When an orchard deck pitches by up to 5°, the two rows of pins under it stay 2,660 mm apart horizontally, so one row has to move along the deck; this lug rests the deck on that row. Taking the pin's axis with the deck level as datum, the pin is 40 mm thick, the underside of a 70 mm wide cross tube lies 54 mm above it, and a 63 mm long arm boss turns between each pair of lugs with 1 mm free on either side. With the deck's load centred between the arms, each lug bears up to 5.2 kN downward, outdoors, and the shop needs 160 a year.

At 5° the distance along the deck becomes 2,660 / cos 5° = 2,670 mm, so the pin must be free to move 10 mm outward. A round hole would jam the deck or bend the arms.

The lug is laser cut from 10 mm S355 plate and welded under the tube. Its slot is 40.2 mm wide and lets the pin run 16 mm outward and 2 mm inward from the level position. That covers the 10 mm and leaves some for welding errors.

The deck's weight presses the slot's upper edge onto the pin, and 34 mm of plate stands above it. Below and at the ends a 16 mm wall closes the slot, so the deck can't lift off. The sides run up to the tube's full 70 mm width, so the weld can use all 54 mm of flat between the tube's 8 mm rounded corners.

The part in build123d (millimetres):

```python
"""Slotted lug. The origin is the pin's axis with the deck level; X points outward along the deck, Y up. As the deck pitches, the pin runs toward +X."""

import math
from build123d import *

def sin(angle):
    return math.sin(math.radians(angle))


def cos(angle):
    return math.cos(math.radians(angle))


FRAME_TOP = 970
PAD = (120, 24, 4)
HEAD_Z = 980
BIG_PIN = 40
HEAD_LUG_T = 10
HEAD_SLOT = 16
DECK_BEAM = (60, 60, 6)
BEAM_TOP = FRAME_TOP + PAD[2] + DECK_BEAM[1]
CARRIER = (70, 50, 4)


def hull(*circles, mode=Mode.ADD):
    """The outline that a belt takes round points (x, y) and circles (x, y, radius), given anticlockwise."""
    circles, spans, edges = [(Vector(c[0], c[1]), c[2] if len(c) > 2 else 0) for c in circles], [], []
    for (a, ra), (b, rb) in zip(circles, circles[1:] + circles[:1]):
        out = math.degrees(math.atan2((b - a).Y, (b - a).X) - math.acos((ra - rb) / (b - a).length))
        spans.append((out, a + Vector(cos(out), sin(out)) * ra, b + Vector(cos(out), sin(out)) * rb))
    for (centre, radius), (came, _, start), (out, end, to) in zip(circles, spans[-1:] + spans, spans):
        middle = came + (out - came) % 360 / 2
        edges += [Edge.make_three_point_arc(start, centre + Vector(cos(middle), sin(middle)) * radius, end)] if radius else []
        edges.append(Edge.make_line(end, to))
    add(Face(Wire(edges)), mode=mode)


with BuildPart() as lug:
    with BuildSketch():
        hull((-2, 0, 36), (HEAD_SLOT, 0, 36), (CARRIER[0] / 2, BEAM_TOP - HEAD_Z), (-CARRIER[0] / 2, BEAM_TOP - HEAD_Z))
        hull((-2, 0, BIG_PIN / 2 + 0.1), (HEAD_SLOT, 0, BIG_PIN / 2 + 0.1), mode=Mode.SUBTRACT)
    extrude(amount=HEAD_LUG_T / 2, both=True)

result = lug.part
```
